- Passes torque from a gearbox shaft to a belt pulley on the same axis, through soft bushes that allow for small misalignment.
- Torque: 60 Nm rated, 85 Nm peak, in both directions.
- Datum: the gearbox's mounting face. The shaft is 20 mm across and ends at 40 mm. Its key is 6 × 6 × 28 mm, sunk 3.5 mm, from 10 to 38 mm.
- An 8 mm plate lies on that face. On it stand four screw heads, 10 mm across and 6 mm high, on a 70 mm circle.
- The pulley's face is at 42 mm. Six 10 mm pins on a 56 mm circle reach back from it to 22 mm.
- Bushes: 18 mm outside, 18 mm long, with a 1.5 mm collar on the pulley's side.
- Room round the axis: 90 mm across.
- Inside a closed hull; 40 a year.

The key decides the material. At 85 Nm it pushes with 85/0.01 = 8,500 N on about 2.5 × 22 mm, or 155 MPa, and the load reverses. That is over half the yield of 6061 but about a third of 7075-T6's, so I turn it from 7075. The keyway is broached and the flange anodised.

The shape is a disc on a hub. The disc is 80 mm across and 18 mm thick, so each bush is held over its full length. At peak torque a bush carries 85/(6 × 0.028) = 506 N, or 2.8 MPa on its pin. The hub is 36 mm across and 12 mm long. It passes inside the ring of screw heads and keeps the disc 8 mm clear of them.

The keyway points between two bush holes, where the metal is thickest. An M6 set screw through the hub presses on the key and stops the flange from creeping along the shaft.

The model, in FreeCAD:

```python
"""Coupling flange. z = 0 is the hub's free end, 10 mm from the gearbox's mounting face; z points to the pulley."""

import FreeCAD as App
import Part
from FreeCAD import Vector
from math import cos, hypot, radians, sin

LEAD_IN = 0.5
MOTOR_KEY = (6, 6, 28, 3.5)
MOTOR_KEYWAY = 12.8
GEARBOX_SHAFT = (20, 40)
PIN_COUNT = 6
PIN_PCD = 56
BUSH = (18, 18)
COUPLING_L = 30
COUPLING_D = 80
COUPLING_HUB_D = 36
SET_SCREW_Z = 6


def ring(pcd, count=4, start=45):
    """Points on a bolt circle."""
    return [(pcd / 2 * cos(radians(start + k * 360 / count)), pcd / 2 * sin(radians(start + k * 360 / count))) for k in range(count)]


def chamfered(corners):
    """A polyline of (r, z) or (r, z, chamfer) with its chamfers cut."""
    points = []
    for k, (r, z, *size) in enumerate(corners):
        if not size:
            points.append((r, z))
            continue
        for other in (corners[k - 1], corners[(k + 1) % len(corners)]):
            share = size[0] / hypot(other[0] - r, other[1] - z)
            points.append((r + (other[0] - r) * share, z + (other[1] - z) * share))
    return points


def half_section(corners):
    """The half section of a turned piece."""
    points = [Vector(r, 0, z) for r, z in chamfered(corners)]
    return Part.Face(Part.makePolygon(points + points[:1]))


def holes(d, points):
    """Circles at points, to be cut from the solid as round holes."""
    return Part.Compound([Part.Face(Part.Wire(Part.makeCircle(d / 2, Vector(x, y, 0)))) for x, y in points])


def keyway(key, reach):
    """A hub's keyway, toward +x."""
    return Part.makePlane(reach, key[0], Vector(0, -key[0] / 2, 0))


PINS = ring(PIN_PCD, PIN_COUNT, 30)
COUPLING_OUTSIDE = [(COUPLING_HUB_D / 2, 0, LEAD_IN), (COUPLING_HUB_D / 2, COUPLING_L - BUSH[1]), (COUPLING_D / 2, COUPLING_L - BUSH[1], LEAD_IN), (COUPLING_D / 2, COUPLING_L, LEAD_IN)]
COUPLING_INSIDE = [((GEARBOX_SHAFT[0] + 0.02) / 2, COUPLING_L, LEAD_IN), ((GEARBOX_SHAFT[0] + 0.02) / 2, 0, LEAD_IN)]

flange = half_section(COUPLING_OUTSIDE + COUPLING_INSIDE).revolve(Vector(0, 0, 0), Vector(0, 0, 1), 360)
flange = flange.cut(keyway(MOTOR_KEY, MOTOR_KEYWAY).extrude(Vector(0, 0, COUPLING_L)))
bushes = holes(BUSH[0], PINS).translated(Vector(0, 0, COUPLING_L - BUSH[1])).extrude(Vector(0, 0, BUSH[1]))
flange = flange.cut(bushes.Solids)
flange = flange.cut(Part.makeCylinder(3, COUPLING_D / 2, Vector(0, 0, SET_SCREW_Z), Vector(1, 0, 0)))

result = flange
Part.show(result)
```
